Under the sensing skin of a robot's wrist, each housing still needs its own lid, which also has to carry the skin's circuit board. With three wrist joints an arm, that makes 6,000 a year.

Count heights from the point where the housing's rim, tilted 24°, crosses the joint's axis. The housing is 79 mm across there, and a foam seal on it wants a 1.35 mm gap. Three M3 posts end at 39.6 mm, 24 mm from the axis, at 60°, 180° and 300° round it from the rim's highest point. The board, 57 mm across, lies with its underside at 42 mm and shares its screws with the posts. A plastic shell surrounds everything, 82 mm inside at the rim, 79 mm at the top, its roof at 48 mm. Up to two thin cables pass from the joint to the board in a 7 mm rubber bush made for a 2 mm wall, 21 mm from the axis toward the rim's highest point. Splash may get under the skin.

Nobody sees this lid, so it has no crown or screw covers; it is a plain ABS moulding with walls of 2 to 2.2 mm. Its outside carries on the housing's barrel and narrows to 75 mm, which stays inside the shell and draws from the mould.

The board lies in a recess 60 mm across, 1.5 mm clear all round, so the lid's rim protects its edge. Three low bosses lift it 0.4 mm off the floor, and the screws pass through board and bosses into the posts. One set of screws thus clamps board and lid, and the recess's floor, resting on the posts, fixes the seal's gap.

The recess's floor is 2 mm thick, as the bush needs, with a 7 mm hole for it. The bush seals round the cables there, so water under the skin doesn't follow them down to the drive board.

The part in CadQuery (millimetres):

```python
"""Wrist cap. The brief's heights count from z = 95 here, and X points to the rim's highest point."""

import math
import cadquery as cq

M3_CLEAR = 3.4
RIM_SLANT = 24
FRONT_BEARING_Z, BEARING_WIDTH = 24.5, 7
END_TURNS = 4
WAVE_WASHER = 1
BRAKE_LENGTH = 14
RING_WEB, RING_THICK = 2.5, 1.8  # of the motor's encoder ring, and of the output's
SHAFT_NUT = 2.5
READER_THICK = 1.6
READER_GAP = 0.6
ENCODER_PLATE_THICK = 5
SPACER_LENGTH = 6
BOARD_THICK = 1.6
BOARD_HOLE_R = 24
BOARD_ANGLES = [60, 180, 300]
CAP_WALL = 2.2
GASKET_GAP = 1.35
DRAFT = 1.5
SCREW_SEAT = 2  # plastic under a screw's head

rotor_seat, post = 12, 35
belly_d, belly_z, top_d, length, rim_z = 80, 60, 75, 141, 95

stack_z = FRONT_BEARING_Z + BEARING_WIDTH + 1 + END_TURNS
rear_bearing_z = stack_z + rotor_seat + END_TURNS + 1
brake_z = rear_bearing_z + BEARING_WIDTH + WAVE_WASHER + 1.5
ring_z = brake_z + BRAKE_LENGTH + 0.5
shaft_end_z = ring_z + RING_WEB + SHAFT_NUT
output_ring_z = shaft_end_z + 0.5
ring_top_z = output_ring_z + RING_THICK
encoder_plate_z = ring_top_z + READER_GAP + READER_THICK
deck_z = encoder_plate_z + ENCODER_PLATE_THICK
board_z = deck_z + SPACER_LENGTH
post_z = board_z + BOARD_THICK
cap_seat_z = post_z + post

SKIN_BOARD_Z = 137
SKIN_LEAD_R = 21
SKIN_LEAD_D = 7
WRIST_RECESS_D = 60


def sin(degrees):
    return math.sin(math.radians(degrees))


def cos(degrees):
    return math.cos(math.radians(degrees))


def tan(degrees):
    return math.tan(math.radians(degrees))


def barrel_r(z):
    return (belly_d - (belly_d - top_d) * ((z - belly_z) / (length - belly_z)) ** 2) / 2


def barrel_line(z0, z1, inset=0):
    return [(barrel_r(z0 + (z1 - z0) * k / 8) - inset, z0 + (z1 - z0) * k / 8) for k in range(9)]


def barrel(line, *corners):
    """A barrel whose side is a smooth curve, and whose end runs through (radius, z) corners to the axis."""
    section = cq.Workplane("XZ").moveTo(0, line[0][1]).lineTo(*line[0]).spline(line[1:], includeCurrent=True)
    for corner in corners:
        section = section.lineTo(*corner)
    return section.close().revolve(360, (0, 0, 0), (0, 1, 0))


def cone_at(places, d, z0, z1):
    """Drafted pins or bosses, d across at z0 and growing toward z1."""
    grown = abs(z1 - z0) * tan(DRAFT)
    cone = cq.Solid.makeCone(d / 2, d / 2 + grown, abs(z1 - z0), cq.Vector(0, 0, z0), cq.Vector(0, 0, z1 - z0))
    return cq.Workplane("XY").pushPoints(places).eachpoint(lambda loc: cone.moved(loc), True)


POSTS = [(BOARD_HOLE_R * cos(a), BOARD_HOLE_R * sin(a)) for a in BOARD_ANGLES]

# The outside, with the seat of its board and the holes of its screws
seat = cap_seat_z + SCREW_SEAT
line = barrel_line(belly_z, length - 1)
cap_form = (
    barrel(
        line,
        (line[-1][0] - 1, length),
        (WRIST_RECESS_D / 2 + 0.3, length),
        (WRIST_RECESS_D / 2, seat),
        (0, seat),
    )
    .union(cone_at(POSTS, 6.4, SKIN_BOARD_Z, seat - 1))
    .cut(cone_at([(SKIN_LEAD_R, 0)], SKIN_LEAD_D, cap_seat_z, length))
    .cut(cone_at(POSTS, M3_CLEAR, cap_seat_z, length + 1))
)

cap_room = barrel(
    barrel_line(belly_z, length - CAP_WALL, CAP_WALL),
    (WRIST_RECESS_D / 2 + CAP_WALL, length - CAP_WALL),
    (WRIST_RECESS_D / 2 + CAP_WALL - 0.3, cap_seat_z),
    (0, cap_seat_z),
)

# Everything above the slanted rim
rim_plane = cq.Plane(origin=(0, 0, rim_z), xDir=(cos(RIM_SLANT), 0, sin(RIM_SLANT)), normal=(-sin(RIM_SLANT), 0, cos(RIM_SLANT)))
above_rim = cq.Workplane(rim_plane).workplane(offset=GASKET_GAP).rect(200, 200).extrude(100)

result = cap_form.cut(cap_room).intersect(above_rim)
```
